A wooden grooving plane slides on this runner, behind its cutting iron and inside the groove. Measure from the plane's heel and the running surface.

- The groove is 5.3 mm wide and 9.7 mm deep.
- The wooden seat is flat, 1.5 mm to one side of the groove's centre plane. A ledge 25 mm up, 1.55 mm wide, runs from the heel to 128 mm.
- Three 5.5 × 25 mm countersunk wood screws, heads 11 mm, sit 16 mm up at 13, 66.5 and 120 mm.
- The iron's bed meets the running surface at 145.5 mm and leans 55° toward the heel. The iron's back has a central 90° V, 1.35 mm deep at its rounded root. The runner must centre the iron by this V and back it down to its bevel.
- Hand load: 200 N upward at 145.5 mm.
- Used in unheated workshops; 400 a year.

Mild steel sheet, 3 mm thick, fits centrally in the groove with 1.15 mm free on each side. The outline is laser cut, and the running edge is ground.

The front end follows the bed and carries a milled ridge, 1 mm proud of the wood. Its 45° flanks bear in the iron's V, while the 0.6 mm crest stays 0.35 mm clear of the V's bottom. At the foot the ridge ends in a blunt nose 1 mm high, not a feather point.

The top edge bears on the ledge. The hand load acts 17.5 mm beyond the ledge's end and tries to tip the tail down. The rearmost screw, 115 mm behind that end, sees only about 200 × 17.5 / 115 = 30 N.

The countersinks are 2 mm deep and leave a 1 mm land under each. The lower heel corner has a 1.5 mm radius.

CAD program (FreeCAD, mm):

```python
"""Rear skate: x from the plane's heel, y up from 10.5 mm below the running surface, z out from the wooden seat."""

from math import cos, radians, sin, tan

import FreeCAD as App
import Part
from FreeCAD import Vector

SOLE_Y = 10.5
LEDGE_Y = 35.5
BED = 55
GROOVE_BED_X = 145.5  # at the sole
SKATE_T = 3
SKATE_R = 1.5
SKATE_NOSE = 1
RIDGE_H, RIDGE_LAND = 1, 0.6
HEAD_D = 11
HOLE_D = 7
SCREW_Y = 26.5
SCREW_X, SCREW_PITCH = 13, 53.5
REAR_SCREWS = [SCREW_X + SCREW_PITCH * i for i in range(3)]


def ridge_point(y):
    """On the crest of the rear skate's ridge, which stands proud of the bed."""
    return Vector(GROOVE_BED_X - (y - SOLE_Y) / tan(radians(BED)) + RIDGE_H / sin(radians(BED)), y, 0)


nose = ridge_point(SOLE_Y + SKATE_NOSE)  # a land in place of a feather point
outline = Part.makePolygon([
    Vector(0, SOLE_Y, 0),
    Vector(nose.x, SOLE_Y, 0),
    nose,
    ridge_point(LEDGE_Y),
    Vector(0, LEDGE_Y, 0),
    Vector(0, SOLE_Y, 0),
])
skate = Part.Face(outline).extrude(Vector(0, 0, SKATE_T))
heel_edges = [
    e for e in skate.Edges
    if all(abs(v.X) < 1e-6 and abs(v.Y - SOLE_Y) < 1e-6 for v in e.Vertexes)
]
skate = skate.makeFillet(SKATE_R, heel_edges)

# ridge for the iron's V
across = Vector(sin(radians(BED)), cos(radians(BED)), 0)
along = Vector(cos(radians(BED)), -sin(radians(BED)), 0)
half = (SKATE_T - RIDGE_LAND) / 2
for z in (0, SKATE_T):
    center = ridge_point(SOLE_Y) + Vector(0, 0, z) - along * (2 * LEDGE_Y)
    corners = [
        center + across * half,
        center + Vector(0, 0, half),
        center - across * half,
        center - Vector(0, 0, half),
    ]
    diamond = Part.Face(Part.makePolygon(corners + corners[:1]))
    skate = skate.cut(diamond.extrude(along * (4 * LEDGE_Y)))

for x in REAR_SCREWS:
    skate = skate.cut(Part.makeCylinder(HOLE_D / 2, SKATE_T + 2, Vector(x, SCREW_Y, -1)))
    # 90 degree countersink, as deep as its radius
    skate = skate.cut(Part.makeCone(0, HEAD_D / 2, HEAD_D / 2, Vector(x, SCREW_Y, SKATE_T - HEAD_D / 2)))

result = skate
Part.show(result)
```
